The spindle joins the gears of a trailer jack to its lead screw and passes the trailer's weight to a thrust bearing. All heights are from its lower face.

- Lead screw: an 18.9 mm end, entering 20 mm from below, with an 8 mm pin across it at 11 mm.
- Nut: lands on the lower face at the end of travel; its 36.5 mm sleeve rises round the spindle.
- Thrust bearing: 17 mm bore, 35 mm outside, balls on a 26 mm circle, seated at 25 mm.
- Two bushings, 17 mm bore: 45.5 to 62.5 and 67.5 to 84.5 mm.
- Main gear: driven by a 6 mm pin at 90.3 mm.
- Hand drive: 9/16 inch socket from above; nothing higher than 116 mm.

Loads are up to 37 kN upwards from the screw when the motor stalls, 22 kN from the nut on the lower face, and 76 N m. It is greased. Yearly need: 20,000.

The worst load is the nut's 22 kN on the lower face, because it crosses the 8 mm pin. Under the pin's hole lie 7 mm of collar, and the 26 mm collar has 3.5 mm of wall round its 19 mm bore. Four shear areas make 97 mm², so 226 MPa. S355 yields in shear near 205 MPa; quenched and tempered 42CrMo4 has ample margin.

The collar widens to 30 mm under the bearing, so that it supports the balls' 26 mm circle and still clears the nut's sleeve. The screw's end face bears on the bottom of the bore, with 5 mm of collar above it. Round the 19 mm bore that makes 298 mm² in shear, so the screw's 37 kN gives 124 MPa, less than the nut's load gives under the pin.

The journal is 16.95 mm and runs up to a hexagon, 14.2 mm across flats and 9 mm long, at a total height of 114 mm. The drive pin's hole is a sliding fit. The piece is turned from bar, with journal and shoulder cut in one holding so that the bearing runs true.

The model, in CadQuery:

```python
"""Spindle. Origin under its collar"""

import math
import cadquery as cq

HEAD_Z = 610
TOP_T = 8
BEARING_H = 12
SPINDLE_D = 17
COLLAR_D, COLLAR_L, SHOULDER_D, SHOULDER_L, END_D, END_L = 26, 25, 30, 4, 19, 20
CROSS_PIN_D = 6
UPPER_PIN_D = 8
UPPER_PIN_AT = 11
HEX_AF, HEX_L, HEX_TOP = 14.2, 9, 69  # takes a 9/16 inch socket
COLLAR_Z = HEAD_Z - TOP_T - BEARING_H - COLLAR_L
RUN_PLAY = 0.05
PIN_FIT = 0.03
TOWER_H = 39.5
WASHER_T = 2
MAIN_H = TOWER_H + WASHER_T
FLOAT = 0.8  # under the drive pin and over the gear's hub, so that only the thrust bearing carries the trailer
DRIVE_PIN_H = MAIN_H + CROSS_PIN_D / 2 + FLOAT


def cross_hole(d, z, length=200):
    return cq.Workplane("YZ", origin=(-length / 2, 0, z)).circle(d / 2).extrude(length)


SPINDLE_L = HEAD_Z + HEX_TOP - COLLAR_Z
COLLAR_PROFILE = [(COLLAR_D / 2 - 0.5, 0), (COLLAR_D / 2, 0.5), (COLLAR_D / 2, COLLAR_L - SHOULDER_L - 2), (SHOULDER_D / 2, COLLAR_L - SHOULDER_L), (SHOULDER_D / 2, COLLAR_L)]
JOURNAL_PROFILE = [((SPINDLE_D - RUN_PLAY) / 2, COLLAR_L), ((SPINDLE_D - RUN_PLAY) / 2, SPINDLE_L - 1.5), (7, SPINDLE_L)]

part = (
    cq.Workplane("XZ")
    .polyline([(0, 0), *COLLAR_PROFILE, *JOURNAL_PROFILE, (0, SPINDLE_L)])
    .close()
    .revolve(360, (0, 0, 0), (0, 1, 0))
)
part = part.cut(cq.Workplane("XY").circle(END_D / 2).extrude(END_L))
hex_cut = (
    cq.Workplane("XY", origin=(0, 0, SPINDLE_L))
    .circle(SPINDLE_D)
    .polygon(6, HEX_AF / math.cos(math.pi / 6))
    .extrude(-HEX_L)
)
part = part.cut(hex_cut)
part = part.cut(cross_hole(UPPER_PIN_D + 0.1, UPPER_PIN_AT))
part = part.cut(cross_hole(CROSS_PIN_D + PIN_FIT, HEAD_Z + DRIVE_PIN_H - COLLAR_Z))  # the main gear's slot keeps the drive pin in

result = part
```
